This part holds the crank drive that tips a robot's tray. x = 0 is the gearmotor's face, and its shaft points to −x; y is measured from the robot's centre line, z from the base plate.

- Crank axis: y = 60, z = 69.
- Gearmotor: 25 mm pilot, four M4 on a 35 circle at 45°.
- Far end: the crank's stub runs in a flanged bearing, 21 mm outside, supported at x = −112.
- An M5 sensor looks at the crank pin from the far end, at y = 78.4, z = 64.2.
- Base plate: M5 nuts at x = −20 and −92, y = 96 and 113; seats for 4 mm dowels at the same x, y = 80. It is free from y = 67 to 130.

The crank is pushed with up to 500 N, down and toward +y. The line of the push meets the plate at y = 113 at the start and 74 at full tilt, where it can reverse. Motor torque peaks at 15 N m. Indoors; 4,000 a year.

Both ends of the crank need seats in line, so one piece carries them: a U of 3 mm steel, laser-cut and bent, with the pilot and bearing seats finished after bending. Two separate brackets would have to be aligned on the line.

The foot runs from y = 70 to 122, beside the axis and not under it. The push meets the plate at 113 and 74 mm, both on the foot, so it hardly pulls the screws. Reversed at full tilt, it pulls the two inner screws with about 500 x 48 / (2 x 26) = 460 N each, which is little for M5.

Each cheek leans over to a round head: 25 mm radius round the motor's screws, 17 round the bearing. The far cheek also spreads to take the sensor's 5.5 mm hole. Two pressed dowels set the frame's place on the plate, and four M5 screws hold it.

The part in build123d (millimetres):

```python
"""Tilt frame. The gearmotor's face lies on x = 0."""

import math
from build123d import *

BOTH = (-1, 1)
CLEAR = {2: 2.4, 2.5: 2.9, 3: 3.4, 4: 4.5, 5: 5.5, 6: 6.6}  # ISO 273 medium
THICK = 3
DOWEL_PRESS = 0.02  # a hole that holds an ISO 2338 m6 dowel is reamed so much under size


def sin(angle):
    return math.sin(math.radians(angle))


def cos(angle):
    return math.cos(math.radians(angle))


def crossing(a, ra, b, rb):
    """Where circles about a and b meet, on the left of the way from a to b."""
    d = math.dist(a, b)
    along = (ra ** 2 - rb ** 2 + d ** 2) / (2 * d)
    aside, u, v = math.sqrt(ra ** 2 - along ** 2), (b[0] - a[0]) / d, (b[1] - a[1]) / d
    return a[0] + along * u - aside * v, a[1] + along * v + aside * u


def heading(a, b):
    return math.degrees(math.atan2(b[1] - a[1], b[0] - a[0]))


def polar(centre, r, angle):
    return centre[0] + r * cos(angle), centre[1] + r * sin(angle)


WIDTH = 368
SHELL_TOP = 131
BASE_LOW = 12
BASE_TOP = BASE_LOW + THICK
MOTOR_PILOT = 25
MOTOR_PCD = 35
MOTOR_HOLES = [polar((0, 0), MOTOR_PCD / 2, 45 + 90 * k) for k in range(4)]
LEAD_IN = 0.5
DOWEL_D = 4
CRANK_AXIS, CRANK_THROW, LINK_L = (60, 84), 19, 72.5
LINK_TOP = (44, 143)  # upper eye of the link from crank to tray, at rest; like CRANK_AXIS, it is y and z from the floor
CRANK_PIN = crossing(LINK_TOP, LINK_L, CRANK_AXIS, CRANK_THROW)
TILT_FACE_X, TILT_FRAME_L, TILT_FRAME_Y = -38, 112, (70, 122)
CHEEK_R = (25, 17)
TILT_SCREWS = [(TILT_FACE_X - TILT_FRAME_L / 2 + i * 36, y) for i in BOTH for y in (96, 113)]
TILT_DOWELS = [(TILT_FACE_X - TILT_FRAME_L / 2 + i * 36, 80) for i in BOTH]
STUB_BEARING_D = 21
SEAT_LEAD = 0.3


def moved(points, origin, way=1):
    return [(origin[0] + way * x, origin[1] + way * y) for x, y in points]


def place(point, z=(0, 0, 1), x=None):
    """A place whose z points the given way."""
    return Plane(point, x or ((0, 1, 0) if z[0] else (1, 0, 0)), z).location


def bent(points, thickness):
    """The section of a bent sheet whose middle runs through the points."""
    with BuildSketch() as section:
        with BuildLine():
            FilletPolyline(*points, radius=1.5 * thickness)
        trace(line_width=thickness)
    return section.sketch


def channel(width, height, thickness):
    """A U that lies on its web; the sizes are outside sizes."""
    t = thickness / 2
    return bent([(t - width / 2, height), (t - width / 2, t), (width / 2 - t, t), (width / 2 - t, height)], thickness)


def tangent(point, centre, r, hand):
    """Where a line from the point touches a circle, on its left (1) or right (-1)."""
    return polar(centre, r, heading(centre, point) - hand * math.degrees(math.acos(r / math.dist(point, centre))))


def cheek(left, right, root, centre, r):
    """An upright that keeps its width up to root and then runs to a round head."""
    with BuildSketch() as outline:
        Polygon((left, 0), (right, 0), (right, root), tangent((right, root), centre, r, -1), tangent((left, root), centre, r, 1), (left, root), align=None)
        with Locations(centre):
            Circle(r)
    return outline.sketch


def turned(*profile):
    """A solid of revolution about z, from (radius, z) corners."""
    with BuildPart() as part:
        with BuildSketch(Plane.XZ):
            Polygon(*profile, align=None)
        revolve(axis=Axis.Z)
    return part.part


def countersink(d, lead=LEAD_IN):
    """The lead-in of a bore that runs down from z = 0."""
    return turned((0, 0), (0, -lead), (d / 2, -lead), (d / 2 + lead, 0))


axis = (CRANK_AXIS[0], CRANK_AXIS[1] - BASE_TOP)
with BuildPart() as outline:
    for way, r in zip((1, -1), CHEEK_R):
        extrude(Plane.YZ.offset(-TILT_FRAME_L / 2) * cheek(*TILT_FRAME_Y, 5 * THICK, axis, r), amount=TILT_FRAME_L, dir=(way, 0, 0))
    sensor = (CRANK_PIN[0], CRANK_PIN[1] - BASE_TOP)
    extrude(Plane.YZ.offset(-TILT_FRAME_L / 2) * cheek(*TILT_FRAME_Y, 5 * THICK, sensor, 9), amount=TILT_FRAME_L, dir=(-1, 0, 0))
with BuildPart() as frame:
    extrude(Pos(-TILT_FRAME_L / 2, 0) * (Plane.XZ * channel(TILT_FRAME_L, SHELL_TOP, THICK)), amount=WIDTH, both=True)
    add(outline.part, mode=Mode.INTERSECT)
    with BuildSketch(Plane.YZ):
        with Locations(axis):
            Circle(MOTOR_PILOT / 2)
            with Locations(*MOTOR_HOLES):
                Circle(CLEAR[4] / 2)
    extrude(amount=-THICK, mode=Mode.SUBTRACT)
    with BuildSketch(Plane.YZ.offset(-TILT_FRAME_L)):
        with Locations(axis):
            Circle(STUB_BEARING_D / 2)
        with Locations(sensor):
            Circle(CLEAR[5] / 2)
    extrude(amount=THICK, mode=Mode.SUBTRACT)
    for x, way, d in ((0, 1, MOTOR_PILOT), (-TILT_FRAME_L, -1, STUB_BEARING_D)):
        with Locations(place((x, *axis), (way, 0, 0))):
            add(countersink(d, SEAT_LEAD), mode=Mode.SUBTRACT)
    for spots, d in ((TILT_SCREWS, CLEAR[5]), (TILT_DOWELS, DOWEL_D - DOWEL_PRESS)):
        with Locations(*moved(spots, (-TILT_FACE_X, 0))):
            Hole(d / 2)

result = frame.part
```
